The last gear of a 5:1 gearhead turns the output shaft of a machine that rocks and pours a melt. It has to withstand 2.2 N·m at standstill, runs at up to 60 rpm and reverses all the time.

Heights are from the motor's front face. A case-hardened pinion of 14 teeth, module 0.5 and 20°, shifted outward by 0.4 module, drives it from 12.25 mm away. The pinion's teeth span 11.3 to 19.0 mm. The ratio is 2.5:1. Below, other gears reach up to 11.4 mm and this one sweeps over them; each gear shaft floats 0.2 mm either way. Above, a thrust washer lies at 18.5 mm.

The output shaft offers a hardened seat for a 6.2 mm bore: a ground land 6.22 mm across, then a knurl 2.5 mm long with crests at 6.28 mm. The knurl ends at a shoulder 7 mm across, at 12.0 mm. It is greased for life. 20,000 needed a year.

Fourteen teeth times 2.5 makes 35. The pinion is shifted outward by 0.4 module, so this gear is shifted inward by as much. That keeps the centres at 12.25 mm and gives a tip diameter of 18.1 mm.

At 2.2 N·m the teeth carry 2.2 / 0.00875 = 251 N. The face nearly fills the room: 6.5 mm, from 12.0 to 18.5 mm. This leaves 0.6 mm over the gears below, enough for both floats. Spread over width and module the load is 251 / (6.5 × 0.5) = 77 MPa; the tooth's form brings the root to roughly three times that. Case-hardened 16MnCr5 bears it, and its flanks match the hard pinion.

The gear is a plain disc, turned and hobbed, with no hub to take width from the teeth. Its 6.2 mm bore is kept out of the case-hardening, so it stays softer than the shaft's knurl, and is ground afterwards. The land then centres it and the knurl cuts in. Both bore edges are chamfered 0.3 mm, so it starts straight on the press. The chamfer opens to 6.8 mm and leaves a ring only 0.1 mm wide to meet the 7 mm shoulder, so the press must stop by height, not by force.

CAD program (CadQuery, mm):

```python
"""Output gear. z = 0 is its face toward the motor, 12.0 mm from the motor's front face; z runs toward the output."""

from math import acos, cos, degrees, pi, radians, sin, tan
import cadquery as cq

LEAD_IN = 0.3
MODULE, PRESSURE_ANGLE, SHIFT, BACKLASH = 0.5, 20, 0.4, 0.02
OUTPUT_TEETH = 35
OUTPUT_W = 6.5
OUTPUT_BORE = 6.2


def polar(radius, angle):
    return radius * cos(radians(angle)), radius * sin(radians(angle))


def half_section(points):
    """A closed outline of (radius, z) points, to be revolved about z."""
    return cq.Workplane("XZ").polyline(points).close()


def tip_diameter(teeth, shift):
    return MODULE * (teeth + 2 + 2 * shift)


def gear_outline(teeth, shift):
    """Involute teeth, the first on +x."""
    alpha, pitch = radians(PRESSURE_ANGLE), MODULE * teeth / 2
    base, tip = pitch * cos(alpha), tip_diameter(teeth, shift) / 2
    root = tip - 2.25 * MODULE
    thickness = MODULE * (pi / 2 + 2 * shift * tan(alpha)) - BACKLASH

    def half_angle(r):
        a = acos(min(base / r, 1))
        return degrees(thickness / (2 * pitch) + tan(alpha) - alpha - tan(a) + a)

    radii = [base + (tip - base) * (k / 4) ** 1.5 for k in range(5)]
    foot = half_angle(base) + degrees(0.15 * MODULE / root)
    outline = cq.Workplane("XY").moveTo(*polar(root, -foot))
    for k in range(teeth):
        at = k * 360 / teeth
        rising = [polar(r, at - half_angle(r)) for r in radii]
        falling = [polar(r, at + half_angle(r)) for r in reversed(radii)]
        outline = (
            outline.lineTo(*rising[0])
            .spline(rising[1:], includeCurrent=True)
            .threePointArc(polar(tip, at), falling[0])
            .spline(falling[1:], includeCurrent=True)
            .lineTo(*polar(root, at + foot))
            .threePointArc(polar(root, at + 180 / teeth), polar(root, at + 360 / teeth - foot))
        )
    return outline.close()


teeth = OUTPUT_TEETH
shift = -SHIFT
bore = OUTPUT_BORE
width = OUTPUT_W

r = bore / 2
bore_cutter = half_section(
    [(0, 0), (r + LEAD_IN, 0), (r, LEAD_IN), (r, width - LEAD_IN), (r + LEAD_IN, width), (0, width)]
).revolve(360, (0, 0), (0, 1))

result = gear_outline(teeth, shift).extrude(width).cut(bore_cutter)
```
